One corner of a flat plastic cover on an outdoor cleaning robot stands out past the frame and needs a support there. One per robot, 40 robots a year.

Datum: the cover's screw hole, at its underside.

- Cover: 2 mm thick, held by one M3 x 6 screw from above.
- Frame: an upright aluminium wall whose outer face is 6 mm inboard of the datum. It reaches from 22 to 42 mm below the cover.
- Two M3 screws come through that wall from inside, 11 mm apart, level, centred on the datum and 30 mm below the cover. They stand out 6 mm from the wall.
- Load: a hand pressing down on the corner with 50 N.
- The cover comes off for service, so its thread is used repeatedly.

A solid block against the wall does this with no bends. The screw's offset of 6 mm fixes its thickness at 12 mm if the hole is to be central, and that is a stock size: 12 x 20 flat bar in 6061-T6, sawn to 38 mm. At this volume a saw cut and a drill jig are the whole process.

The 20 mm width leaves 4.5 mm from each side screw's axis to the edge. All three M3 threads are tapped 7 mm deep in the metal, which suits a cover screw that is undone often and takes the 6 mm of the side screws.

The hand's 50 N acts 6 mm outside the wall and tries to tip the post about its lower edge, 8 mm below the side screws. They hold it with 50 x 6 / 8 = 38 N between them.

The part in OpenSCAD (millimetres):

```openscad
// Cover post. Carries the cover's lower right corner outside the side member; its top is z = 0.

$fn = 96;

BEAM = 20;
BEAM_Z = 66;  // its middle
BEAM_TOP = BEAM_Z + BEAM / 2;
ANGLE_T = 2;
ANGLE_X = 128;
ANGLE_SCREW_Z = 88;
DRILL_POINT = tan(31);
DECK_Z = BEAM_TOP + 2 * ANGLE_T;
PILLAR = 40;
COVER_Z = BEAM_TOP + ANGLE_T + PILLAR;
PILLAR_X = 134;
POST_T = 2 * (PILLAR_X - ANGLE_X);
POST_W = 20;
POST_SCREWS = 11;
POST_TAP = 7;
POST_DRILL = 9;
SIDES = [-1, 1];
eps = 0.01;


// A hole that enters at the origin, against z. A tapped blind hole goes on at its drill's size, to a point.
module bore(d, depth, drill, drill_depth) {
    rotate_extrude()
        polygon([
            [0, eps], [d / 2, eps], [d / 2, -depth],
            [drill / 2, -depth], [drill / 2, -drill_depth],
            [0, -drill_depth - drill / 2 * DRILL_POINT]
        ]);
}


module post_holes() {
    bore(3, POST_TAP, 2.5, POST_DRILL);
    for (s = SIDES)
        translate([-POST_T / 2, s * POST_SCREWS / 2, ANGLE_SCREW_Z - COVER_Z])
            rotate([0, -90, 0])
                bore(3, POST_TAP, 2.5, POST_DRILL);
}


module post() {
    height = COVER_Z - DECK_Z;
    difference() {
        translate([-POST_T / 2, -POST_W / 2, -height])
            cube([POST_T, POST_W, height]);
        post_holes();
    }
}

post();
```
